We need the lower half of a weatherproof housing for a valve drive, IP66, outdoors from -20 to 50 °C. Datum: middle of the seam with the cover, z up, y along the housing. The valve stem is at y = -79.

- An aluminium flange, 91 mm square, supports it at z = -45. A 72 x 3 O-ring seals there around the stem. The flange's hub and bosses fill a 63.2 mm circle up to z = -29.
- A steel gear plate lies at z = -29, held to this part by six 4.2 x 16 tapping screws at (±9, -45), (±50, 136) and (±22, 156) from the stem.
- Gears and their guard fill 133 x 228 mm, centred at y = -24, down to z = -23. A spindle dips to z = -35.5 at (35, 21), and a 20 mm bush reaches z = -38 at (-23, -10).
- Cover: six M4 screws at (±72, ±147.5) and (±80, 15), into bought inserts 5.6 x 6 mm. Its gasket lies flush with the seam, along x = ±74 and y = ±157.5 with cut corners, and wants about 1 mm of squeeze.
- Three M16 cable glands in the +y wall, at x = -24, 0 and 24, z = -23.

Drive torque bypasses it. Width limit 200 mm; 3,000 a year.

With no drive torque to carry, a moulded PP tray is enough, and it is light and does not rust. The grade must be a UV-stabilised impact copolymer: plain PP cracks in the sun, and homopolymer turns brittle near 0 °C. Walls and floor are 3 mm with 1° draft.

A collar, 64.5 mm inside and 70 outside, rises around the flange's hub from the floor to the gear plate. Six posts reach the same height. The plate and flange clamp the collar between them, so the floor presses on its O-ring. The posts' screw holes end above the floor and open no leak.

At the seam a rib 1.1 mm high follows the gasket line and presses into the rubber. The six insert holes lie outside that line. Their bosses are cored out, as solid ones would sink and shrink unevenly.

Three 16.3 mm holes take the glands; a slide in the mould forms them. The ears at mid-length bring the width to 172 mm. A slotted eye at the front takes a sealing wire.

The model, in CadQuery:

```python
"""Base."""

from math import radians, tan
import cadquery as cq

FLANGE_H = 20
PLATE_Z = 36
BASE_POSTS = [(side * x, y) for x, y in ((9, -45), (50, 136), (22, 156)) for side in (-1, 1)]
BOX_Y, SEAM, WALL = 79, 65, 3
RIM = (78.5, 153.5, 162)
BAND = (73.5, 150, 157.5)
TUB = (72, 148.5, 156)
FLAT = 35
CROWN = 12
DRAFT = 1
BASE_RIM = 5
BASE_H = SEAM - FLANGE_H
TUB_END = 70
BELLY = [(-165, -23.5), (0, -34), (TUB_END, -BASE_H), (165, -BASE_H)]
EAR_X, EAR_Y, EAR_D, EAR_H = 80, 15, 12, 26
CORNER_X, CORNER_Y = 72, 147.5
COVER_SCREWS = [(side * x, y) for side in (-1, 1) for x, y in ((CORNER_X, -CORNER_Y), (EAR_X, EAR_Y), (CORNER_X, CORNER_Y))]
TAB_W, TAB_L = 16, 6.5
SEAL_PATH = [(74, 138), (59.5, 152.5), (FLAT, 157.5)]
SEAL_RIB = 1.1
INSERT_D = 5.6
INSERT_L = 6
GLAND_X = (-24, 0, 24)
GLAND_Z = -23


def cone(d, z0, z1, draft=DRAFT):
    """A boss or cored hole, d across at z0 and narrowing toward z1."""
    tip = d / 2 - abs(z1 - z0) * tan(radians(draft))
    return (
        cq.Workplane("XZ")
        .polyline([(0, z0), (d / 2, z0), (tip, z1), (0, z1)])
        .close()
        .revolve(360, (0, 0, 0), (0, 1, 0))
    )


def prism(outline, z0, z1, draft=0):
    return cq.Workplane("XY", origin=(0, 0, z0)).placeSketch(outline).extrude(z1 - z0, taper=draft)


def oblong(width, length, radius):
    return cq.Sketch().rect(width, length).vertices().fillet(radius).reset()


def quartered(points, inset=0, radius=0):
    """An outline that is symmetric both ways, from its first quarter."""
    half = points + [(-x, y) for x, y in reversed(points)]
    corners = half + [(-x, -y) for x, y in half]
    wire = cq.Wire.makePolygon([cq.Vector(x, y, 0) for x, y in corners], close=True)
    if inset:
        wire = wire.offset2D(-inset, "intersection")[0]
    outline = cq.Sketch().face(wire)
    if radius:
        outline = outline.vertices().fillet(radius).reset()
    return outline


def plan(sizes, inset=0, radius=0):
    width, corner, end = sizes
    return quartered([(width, corner), (FLAT, end)], inset, radius)


def crowned(stations, inset, slope=CROWN):
    """All that lies between the seam and a belly: flat in the middle, rising to both sides."""
    rise = (90 - FLAT) * tan(radians(slope))
    sections = []
    for y, z in stations:
        z += inset
        outline = [(90, 1), (90, z + rise), (FLAT, z), (-FLAT, z), (-90, z + rise), (-90, 1)]
        sections.append(cq.Wire.makePolygon([cq.Vector(px, y, pz) for px, pz in outline], close=True))
    return cq.Workplane(obj=cq.Solid.makeLoft(sections, True))


def tray(inset):
    end = TUB_END - inset
    tub_room = (
        cq.Workplane("YZ")
        .polyline([(-200, -BASE_H), (end, -BASE_H), (end + BASE_H * tan(radians(DRAFT)), 0), (-200, 0)])
        .close()
        .extrude(100, both=True)
    )
    tub = prism(plan(TUB, inset, 5 - inset), 0, inset - BASE_H, DRAFT).intersect(tub_room)
    band = prism(plan(BAND, inset, 5 - inset), 0, -BASE_H - 1, DRAFT).intersect(crowned(BELLY, inset))
    return tub.union(band)


def ears(d, z0, z1):
    return (
        cq.Workplane("XY", origin=(0, EAR_Y, z0))
        .slot2D(2 * EAR_X + d, d)
        .extrude(z1 - z0, taper=DRAFT)
    )


def seal_line(outward):
    return quartered(SEAL_PATH, -outward, 4 + outward)


def tab(root, tip):
    """The eye for a sealing wire, root high at the rim and tip high at its end."""
    return (
        cq.Workplane("YZ", origin=(0, -RIM[2], 0))
        .polyline([(1, 0), (1, root), (2 - TAB_L, tip), (-TAB_L, tip), (-TAB_L, 0)])
        .close()
        .extrude(TAB_W / 2, both=True)
        .cut(cq.Workplane("XY").box(TAB_W - 5, 5, 20).translate((0, -RIM[2] - 1.5, 0)))
    )


base = (
    tray(0)
    .union(prism(plan(RIM, radius=3), 0, -BASE_RIM, DRAFT))
    .union(ears(EAR_D, 0, -BASE_RIM))
    .union(tab(-BASE_RIM, -3))
    .union(ears(EAR_D - 0.4, -BASE_RIM, -EAR_H))
)
for end, depth in ((-1, 16), (1, 36)):  # corner bosses
    boss = prism(oblong(12, 9.5, 2.5), 0, -depth, DRAFT)
    for side in (-1, 1):
        base = base.union(boss.translate((side * (CORNER_X - 2), end * (CORNER_Y - 0.5), 0)))

# the room inside, less the collar and posts under the lower plate
room = tray(WALL).intersect(prism(quartered(SEAL_PATH, 0.8), 0, -BASE_H, DRAFT))
room = room.cut(cone(70, FLANGE_H, PLATE_Z).translate((0, -BOX_Y, -SEAM)))
for x, y in BASE_POSTS:
    room = room.cut(cone(9.5, FLANGE_H, PLATE_Z).translate((x, y - BOX_Y, -SEAM)))
base = base.cut(room)

base = base.cut(cone(64.5, FLANGE_H, PLATE_Z).translate((0, -BOX_Y, -SEAM)))
for x, y in BASE_POSTS:
    base = base.cut(cone(3.3, PLATE_Z, FLANGE_H + WALL, 0.5).translate((x, y - BOX_Y, -SEAM)))

# thins the wall behind the ears
base = base.cut(prism(oblong(2 * SEAL_PATH[0][0] - 3, 7.5, 1), 0, -7, DRAFT).translate((0, EAR_Y, 0)))

base = base.union(prism(seal_line(0.7), 0, SEAL_RIB).cut(prism(seal_line(-0.7), 0, SEAL_RIB)))
base = base.cut(cq.Workplane("XY").pushPoints(COVER_SCREWS).circle(INSERT_D / 2).extrude(-(INSERT_L + 1)))

for x, y, core in ((CORNER_X, -CORNER_Y, cone(5, -7, -14)), (CORNER_X - 1, CORNER_Y - 0.5, cone(5.6, -40, -9, 0.5)),
                   (EAR_X - 1.5, EAR_Y, prism(oblong(10, 6.5, 3), -EAR_H, -9, DRAFT))):
    for side in (-1, 1):  # the bosses are cored out
        base = base.cut(core.translate((side * x, y, 0)))

base = base.cut(
    cq.Workplane("XZ", origin=(0, BAND[2], 0))
    .pushPoints([(x, GLAND_Z) for x in GLAND_X])
    .circle(16.3 / 2)
    .extrude(6)
)

result = base
```
